A wall fitting for a 560 g bulkhead instrument that is twisted on and off by hand. Angles run anticlockwise from the right; heights are from the wall.

- Wall: flat, three pan-head screws of 3.5 or 4 mm, heads up to 8 mm across and 3 mm high, under the instrument.
- The fitter sets it with a spirit level and needs 3 degrees of turn each way.
- Instrument's back plate: 1 mm steel, rear face at 5.5. Three slots from radius 56 to 60.25 end in windows that reach radius 65.5 and are 13 degrees wide. Locked, the hooks sit at 90, 225 and 330 degrees; the instrument twists 16 degrees clockwise to lock.
- The plate has a 3 mm hole at (49, 9.5) and a 3 mm radial slot at (-49, -9.5) for a catch, without rattle.
- Torque to free it: 2 to 7 N m.
- Behind the plate, keep inside radius 62; in front of it, below height 11.
- A 200 N push on the instrument must reach the wall.
- Salt air, 3,000 a year.

Springs, hooks and a level edge in one piece call for a moulding, and acetal is springy, slides well and ignores salt.

The ring runs from radius 39.5 to 60 as a channel with a 2 mm base. Screw heads lie in the channel, 3.3 mm deep, over three curved slots that allow 4 degrees each way. A flat 48 mm long at the foot takes the level. The rims end at 5.3, 0.2 mm behind the plate, and bear it when someone leans on the instrument.

Three hooks reach to radius 64. Their tops are chamfered to find the windows, and a ramp under the leading end draws the plate in.

Two tongues, 11 mm wide and 2.5 mm thick, carry cone pips 22 mm from their roots. Seated, a pip stands 0.8 mm in the plate and its tongue is still bent by 0.6 mm, at 13 MPa and nearly 7 N, so nothing rattles. With 60 degree flanks I expect 3.1 to 5.4 N m to free it, to be tested; relaxation will lower this with age.

The part in FreeCAD (millimetres):

```python
"""Mounting ring. Wall ring of channel section. The screws' heads lie in the channel, in curved slots, and zero is set by a level held to the flat
at its foot. Two tongues press the plate against the hooks, and their pips hold it until it is twisted with about 4 N m"""

import FreeCAD as App
import Part
from FreeCAD import Vector
from math import cos, radians, sin, sqrt, tan

DRAFT = 1
WALL = 2
ROOT = 0.5
PLATE_Z, PLATE_T = 5.5, 1
PLATE_TOP = PLATE_Z + PLATE_T
RING_R, RING_BORE_R, LEVEL_Y = 60, 39.5, -55
LUGS = (90, 225, 330)  # uneven, so that the case goes on one way only
LUG_ARC = 10
POST, HOOK, HOOK_T, HOOK_LEAD, RAMP, RAMP_L = 2.5, 4, 3, 1, 1.4, 6
RING_PLAY = 0.2
RING_T = PLATE_Z - RING_PLAY
TRACK_R, TRIM = 49, 4
SLOT_W = 4.2  # for pan-head wall screws of 3.5 or 4, DIN 7996
TONGUE_L, TONGUE_W, TONGUE_T, TONGUE_GAP = 25, 11, 2.5, 1
PIP_D = 3
PIP_FLANK = 60
PIP_EDGE = 3
PIP_IN, PIP_PRELOAD = 0.8, 0.6  # how deep a seated pip stands in the plate, and how far its tongue is then still bent
DETENT = (TRACK_R, TONGUE_L / 2 - PIP_EDGE)


def polar(radius, angle, z=0):
    return Vector(radius * cos(radians(angle)), radius * sin(radians(angle)), z)


def turned(shape, angle):
    return shape.rotated(Vector(0, 0, 0), Vector(0, 0, 1), angle)


def line(start, end):
    return Part.LineSegment(start, end).toShape()


def arc(start, middle, end):
    return Part.Arc(start, middle, end).toShape()


def edges_at(shape, z):
    return [e for e in shape.Edges if abs(e.CenterOfMass.z - z) < 0.01]


def cone(foot_r, top_r, foot, top):
    return Part.makeCone(foot_r, top_r, top - foot, Vector(0, 0, foot))


def sector(z, inner, outer, start, end):
    middle = (start + end) / 2
    return Part.Face(
        Part.Wire(
            [
                line(polar(inner, start, z), polar(outer, start, z)),
                arc(polar(outer, start, z), polar(outer, middle, z), polar(outer, end, z)),
                line(polar(outer, end, z), polar(inner, end, z)),
                arc(polar(inner, end, z), polar(inner, middle, z), polar(inner, start, z)),
            ]
        )
    )


def drafted_ring(inner, outer, foot):
    """Full ring from RING_T down to foot, narrowing with the draft; its seam lies at -90 degrees, clear of the tongues"""
    slope = tan(radians(DRAFT / 2))
    draft = (RING_T - foot) * slope
    body = cone(outer - draft, outer, foot, RING_T)
    bore = cone(inner + draft + slope, inner - slope, foot - 1, RING_T + 1)
    return turned(body.cut(bore), -90)


def below(y, foot, end=2 * RING_R):
    """All that lies below y, with a drafted edge, from the far left to end"""
    slope = tan(radians(DRAFT / 2))
    draft = (RING_T - foot) * slope
    left = -2 * RING_R
    outline = Part.makePolygon(
        [
            Vector(left, -2 * RING_R, foot - 1),
            Vector(left, y + draft + slope, foot - 1),
            Vector(left, y - slope, RING_T + 1),
            Vector(left, -2 * RING_R, RING_T + 1),
            Vector(left, -2 * RING_R, foot - 1),
        ]
    )
    return Part.Face(outline).extrude(Vector(end + 2 * RING_R, 0, 0))


def make_upper_channel():
    """Channel over the top, from the right tongue's root to the back of the left one's rib"""
    return (
        drafted_ring(RING_BORE_R + POST, RING_R - POST, WALL)
        .cut(below(-TONGUE_L / 2, WALL))
        .cut(below(TONGUE_L / 2 + TONGUE_T, WALL, end=0))  # a cross rib roots each tongue
    )


def lower_outline(z):
    """Outline at z of the channel round the foot, with its flat"""
    draft = (RING_T - z) * tan(radians(DRAFT / 2))
    inner, outer = RING_BORE_R + POST + draft, RING_R - POST - draft
    flat = LEVEL_Y + POST + draft
    left = TONGUE_L / 2 - draft
    right = -TONGUE_L / 2 - TONGUE_T - draft

    def on_circle(radius, y, side):
        return Vector(side * sqrt(radius**2 - y**2), y, z)

    outer_left, outer_right = on_circle(outer, left, -1), on_circle(outer, right, 1)
    flat_left, flat_right = on_circle(outer, flat, -1), on_circle(outer, flat, 1)
    inner_left, inner_right = on_circle(inner, left, -1), on_circle(inner, right, 1)
    return Part.Wire(
        [
            arc(outer_left, on_circle(outer, (left + flat) / 2, -1), flat_left),
            line(flat_left, flat_right),
            arc(flat_right, on_circle(outer, (flat + right) / 2, 1), outer_right),
            line(outer_right, inner_right),
            arc(inner_right, Vector(0, -inner, z), inner_left),
            line(inner_left, outer_left),
        ]
    )


def make_slot():
    inner, outer = TRACK_R - SLOT_W / 2, TRACK_R + SLOT_W / 2
    tip_x = TRACK_R * cos(radians(TRIM)) - SLOT_W / 2 * sin(radians(TRIM))
    tip_y = TRACK_R * sin(radians(TRIM)) + SLOT_W / 2 * cos(radians(TRIM))
    outline = Part.Wire(
        [
            arc(polar(inner, -TRIM), Vector(inner, 0, 0), polar(inner, TRIM)),
            arc(polar(inner, TRIM), Vector(tip_x, tip_y, 0), polar(outer, TRIM)),
            arc(polar(outer, TRIM), Vector(outer, 0, 0), polar(outer, -TRIM)),
            arc(polar(outer, -TRIM), Vector(tip_x, -tip_y, 0), polar(inner, -TRIM)),
        ]
    )
    return Part.Face(outline).extrude(Vector(0, 0, RING_T))


def make_hook():
    """Post and hook; its top is chamfered to find the entry, and a ramp under its front end draws the plate in"""
    hook = sector(PLATE_TOP, RING_R - POST, RING_R + HOOK, -LUG_ARC, 0).extrude(Vector(0, 0, HOOK_T))
    hook = hook.makeChamfer(HOOK_LEAD, edges_at(hook, PLATE_TOP + HOOK_T))
    ramp = Part.Face(
        Part.makePolygon(
            [
                Vector(0, -RAMP_L, PLATE_TOP),
                Vector(0, 0, PLATE_TOP),
                Vector(0, 0, PLATE_TOP + RAMP),
                Vector(0, -RAMP_L, PLATE_TOP),
            ]
        )
    ).extrude(Vector(2 * RING_R, 0, 0))
    post = sector(RING_T, RING_R - POST, RING_R, -LUG_ARC, 0).extrude(Vector(0, 0, PLATE_TOP + RAMP - RING_T))
    return hook.cut(ramp).fuse(post).removeSplitter()


run = 1 / tan(radians(PIP_FLANK))

ring = drafted_ring(RING_BORE_R, RING_R, 0).cut(below(LEVEL_Y, 0))

lower = Part.makeLoft([lower_outline(WALL), lower_outline(RING_T)], True)
ring = ring.cut(lower)
ring = ring.makeFillet(ROOT, edges_at(ring, WALL))

upper = make_upper_channel()
upper = upper.makeFillet(ROOT, edges_at(upper, WALL))
ring = ring.cut(upper)

slot = make_slot()
for angle in LUGS:
    ring = ring.cut(turned(slot, angle))

window = Part.makeBox(
    TONGUE_W + 2 * TONGUE_GAP,
    TONGUE_L + TONGUE_GAP,
    RING_T,
    Vector(TRACK_R - TONGUE_W / 2 - TONGUE_GAP, -TONGUE_L / 2, 0),
)
ring = ring.cut(window).cut(turned(window, 180))

tongue = Part.makeBox(
    TONGUE_W, TONGUE_L, TONGUE_T, Vector(TRACK_R - TONGUE_W / 2, -TONGUE_L / 2, RING_T - TONGUE_T)
)
ring = ring.fuse(tongue).fuse(turned(tongue, 180))

pip = cone(
    PIP_D / 2 + (RING_PLAY + PIP_PRELOAD) * run,
    PIP_D / 2 - PIP_IN * run,
    RING_T,
    RING_T + RING_PLAY + PIP_PRELOAD + PIP_IN,
).translated(Vector(*DETENT, 0))
ring = ring.fuse(pip).fuse(turned(pip, 180))

hook = make_hook()
for angle in LUGS:
    ring = ring.fuse(turned(hook, angle + LUG_ARC / 2))

result = ring.removeSplitter()
Part.show(result)
```
